- On a robot's forearm, holds two 22 mm hoses out to one side, where they come down from a free arch over the elbow.
- Datum: centre of a 40 mm cable passage in the forearm's flat top pad.
- A junction block, 90 × 76 mm, stands on top of this part; it spans x -44 to 46 and y -38 to 38. Four M6 × 30 screws at (±28, ±27) pass through both. The block takes 11 mm of their length, and the forearm's threads are 13 deep.
- Twin hose clamp: centre at (-38, 280), 68 mm long, 36 high, one M10 × 50 screw.
- Hose holder with an M8 stud: at (56, 90).
- The clamp passes on an estimated 47 N and 11 N m as the elbow moves.
- Open to splashes; hands and hoses touch it.
- 60 a year.

Three fixings on one level call for a flat plate: S235, laser-cut, tapped for the clamp and the holder, and blackened.

The block's screws settle the thickness. With 8 mm, 30 - 11 - 8 = 11 mm is left for the forearm's threads, more than 1.5 diameters and still 2 short of their end.

The arm is 68 mm wide under the clamp, as long as the clamp itself. Its weakest place is just outside the block, where it is 72 mm wide and 232 mm from the clamp. There 11 + 47 × 0.232 = 22 N m on 768 mm³ gives 29 MPa, so hose movement won't tire it.

A short branch to the other side carries the holder. The 40 mm hole continues the cable passage. Both faces have a 0.5 mm chamfer round the outline, so no sharp outer edge meets a hose or a hand.

CAD program (CadQuery, mm):

```python
"""Hose arm. The centre of the cable passage, the brief's datum, is at x = -268, y = 0 here; z = 0 is the underside, on the forearm's pad."""

import cadquery as cq

CLEAR = {3: 3.4, 4: 4.5, 5: 5.5, 6: 6.6, 8: 9, 10: 11, 12: 13.5, 16: 17.5, 20: 22}


def corners(a, b, centre):
    return [(centre[0] + p * a, centre[1] + q * b) for p, q in ((-1, -1), (1, -1), (1, 1), (-1, 1))]


VALVE = (-268, 0)
VALVE_SCREWS = corners(28, 27, VALVE)
JUNCTION = (-312, -222, 38, 34)
HOSE_ARM_T, ARM_CLAMP, ARM_HOLDER = 8, (-306, 280), (-212, 90)
HOSE_ARM = [(JUNCTION[0], -JUNCTION[2]), (JUNCTION[1], -JUNCTION[2]), (JUNCTION[1], JUNCTION[2] + 2), (-240, 46), (-240, 70), (-192, 70), (-192, 110), (-272, 122),
            (-272, 298), (-340, 298), (-340, 110), (JUNCTION[0], 60)]
GROMMET_D = 40

arm = (
    cq.Workplane("XY")
    .polyline(HOSE_ARM)
    .close()
    .extrude(HOSE_ARM_T)
    .edges("|Z")
    .fillet(8)
    .faces("|Z")
    .edges()
    .chamfer(0.5)
)

result = (
    arm.faces(">Z")
    .workplane(origin=(0, 0, HOSE_ARM_T))
    .pushPoints([VALVE])
    .hole(GROMMET_D)
    .pushPoints(VALVE_SCREWS)
    .hole(CLEAR[6])
    .pushPoints([ARM_HOLDER])
    .hole(8)
    .pushPoints([ARM_CLAMP])
    .hole(10)
)
```
